The front of a removable fuselage hatch has no screws: a lengthwise rib under its spine must hook beneath the fixed frame and hold about 50 N upward from the seal and suction, yet let go when the hatch is tilted by 4° and drawn back 6.5 mm. All distances are from the opening's front edge at the spine, which leans 20° from upright: a fixed ledge reaches 9 mm into the opening, with its underside 7.4 mm below the outer skin; a cross rib, which may be slotted, stands 12 mm inside the edge, and another has its front face 168 mm behind it. The hatch sheet is 1.1 mm thick and 120 hatches are built a year.

One flat profile can be both stiffener and hook, so this is 3 mm birch plywood, laser-cut and varnished.

The rib is 16 mm deep and follows the underside of the sheet, with 0.15 mm for glue. It runs from the rear cross rib forward through the slotted one, about 161 mm in all. In front its top steps down to 7.5 mm below the outer skin, which leaves a tongue nearly 10 mm high that reaches 5 mm under the ledge with 0.1 mm of play.

At the step, 50 N on the tongue's tip acts on a lever of 7 mm. Over 3 × 9.75²/6 = 48 mm³ that is 7 MPa.

The step lies 1.5 mm behind the ledge, so that the rib has room to move as the hatch tilts. The rear end is cut square, to butt on the cross rib.

The model, in build123d:

```python
"""Rear hatch keel. x runs forward from the fuselage's nose, z up; the opening's front edge meets the outer skin of the spine at x = -950.6, z = 406.2."""

import functools
import math
from build123d import *

BOND = 0.15  # glue line
PLY = 3
LENGTH = 1880
NOSE_Z, THRUST_Z, CONE_R = 227, 332, 38
CONE = (CONE_R, THRUST_Z - CONE_R, THRUST_Z + CONE_R, THRUST_Z, 0)
FUSELAGE = [(0, 7, NOSE_Z - 7, NOSE_Z + 7, NOSE_Z, 0), (-10, 37, 197, 261, NOSE_Z, 0), (-37, 69, 175, 293, 229, 0.1), (-80, 98, 158, 323, 233, 0.2),
            (-150, 125, 143, 354, 238, 0.3), (-240, 144, 135, 381, 244, 0.5), (-350, 155, 130, 399, 250, 0.75), (-480, 159, 128, 410, 255, 1),
            (-680, 159, 128, 414, 258, 1), (-850, 155, 128, 410, 261, 1), (-1000, 141, 136, 404, 266, 0.95), (-1190, 114, 168, 395, 279, 0.75),
            (-1370, 87, 211, 386, 297, 0.55), (-1530, 65, 246, 379, 312, 0.4), (-1680, 50, 272, 374, 323, 0.2), (-1800, 41, 289, 371, 330, 0.05),
            (-1855, *CONE), (-LENGTH, *CONE)]
SHELL = 1.1
INSIDE = SHELL + BOND
REAR_HATCH = [(-942, 430, 0), (-978, 330, 18), (-1268, 327, 45), (-1272, 430, 0)]
LEDGE = 9
LEDGE_DEPTH = 7.4
REAR_BOW_XS = (-1120, -1231)
KEEL_H = 16
TONGUE = 5


def block(x0, x1, y0, y1, z0, z1):
    return Solid.make_box(abs(x1 - x0), abs(y1 - y0), abs(z1 - z0), Plane((min(x0, x1), min(y0, y1), min(z0, z1))))


def fair(sections):
    """A smooth loft that never overshoots its sections. Each section is a closed chain of Bezier curves."""
    flat = [[v for curve in section for point in curve for v in point] for section in sections]
    steps = [math.dist(a, b) for a, b in zip(flat, flat[1:])]
    rates = [[(v - u) / h for u, v in zip(a, b)] for a, b, h in zip(flat, flat[1:], steps)]
    inner = [[3 * (g + h) / ((g + 2 * h) / p + (2 * g + h) / q) if p * q > 1e-12 else 0 for p, q in zip(a, b)] for a, b, g, h in zip(rates, rates[1:], steps, steps[1:])]
    slopes, faces = [rates[0], *inner, rates[-1]], []
    for k, h in enumerate(steps):
        net = [flat[k], [v + s * h / 3 for v, s in zip(flat[k], slopes[k])], [v - s * h / 3 for v, s in zip(flat[k + 1], slopes[k + 1])], flat[k + 1]] if inner else flat
        at = 0
        for curve in sections[0]:
            faces.append(Face.make_bezier_surface([[tuple(row[at + 3 * i:at + 3 * i + 3]) for i in range(len(curve))] for row in net]))
            at += 3 * len(curve)
    caps = [Face(Wire([Edge.make_bezier(*curve) for curve in sections[k]])) for k in (0, -1)]
    return Solid(Shell(faces + caps)).fix()


def oval(x, half, bottom, top, widest, full):
    """A section across x, fuller below its widest line than above it."""
    above, below = 0.552 + 0.07 * full, 0.552 + 0.16 * full
    quarters = ((1, top, 1, above), (1, bottom, -1, below), (-1, bottom, 1, below), (-1, top, -1, above))
    return [[(x, side * half * a, widest + (z - widest) * b) for a, b in [(0, 1), (k, 1), (1, k), (1, 0)][::way]] for side, z, way, k in quarters]


@functools.cache
def fuselage(wall=0.0):
    """The fuselage's outer form, or the room wall inside it, which runs out at the tail."""
    rows = [(-wall, *FUSELAGE[0][1:])]
    for before, row, after in zip(FUSELAGE, FUSELAGE[1:-2], FUSELAGE[2:]):
        side, bottom, top = (wall * math.hypot(1, (after[i] - before[i]) / (after[0] - before[0])) for i in (1, 2, 3))
        rows.append((row[0], row[1] - side, row[2] + bottom, row[3] - top, row[4], row[5] * (1 + wall / row[1])))
    cone = (CONE_R - wall, THRUST_Z - CONE_R + wall, THRUST_Z + CONE_R - wall, THRUST_Z, 0)
    return fair([oval(*row) for row in [*rows, (FUSELAGE[-2][0], *cone), (-LENGTH - 2 * bool(wall), *cone)]])


def side_outline(corners, grow=0.0):
    """A face in the x-z plane through rounded corners, grown all round."""
    with BuildSketch() as outline:
        Polygon(*[(x, z) for x, z, _ in corners], align=None)
        for x, z, radius in corners:
            if radius:
                fillet(outline.vertices().sort_by_distance((x, z, 0))[0], radius)
        if grow:
            offset(amount=grow, kind=Kind.INTERSECTION)
    return Plane.XZ * outline.face()


def opening(corners, grow=0.0):
    """That outline, drawn right through the fuselage."""
    return Solid.extrude(Pos(0, -200, 0) * side_outline(corners, grow), (0, 400, 0))


def slice_of(body, plane):
    return (body & Face.make_rect(4000, 4000, plane)).faces()[0]


corners = REAR_HATCH
bow_x = REAR_BOW_XS[0]

skin, ledge = (Pos(0, -PLY / 2, 0) * slice_of(fuselage(depth), Plane.XZ.offset(-PLY / 2)) for depth in (INSIDE, LEDGE_DEPTH + 0.1))
with BuildPart() as keel:
    extrude((skin & side_outline(corners, -LEDGE - 1.5)) + ledge, PLY / 2, both=True)
    extrude(Pos(0, 0, -KEEL_H) * skin, PLY, both=True, mode=Mode.SUBTRACT)
    add(opening(corners, TONGUE - LEDGE) & block(bow_x + PLY / 2, 0, -PLY, PLY, 290, 450), mode=Mode.INTERSECT)

result = keel.part
```
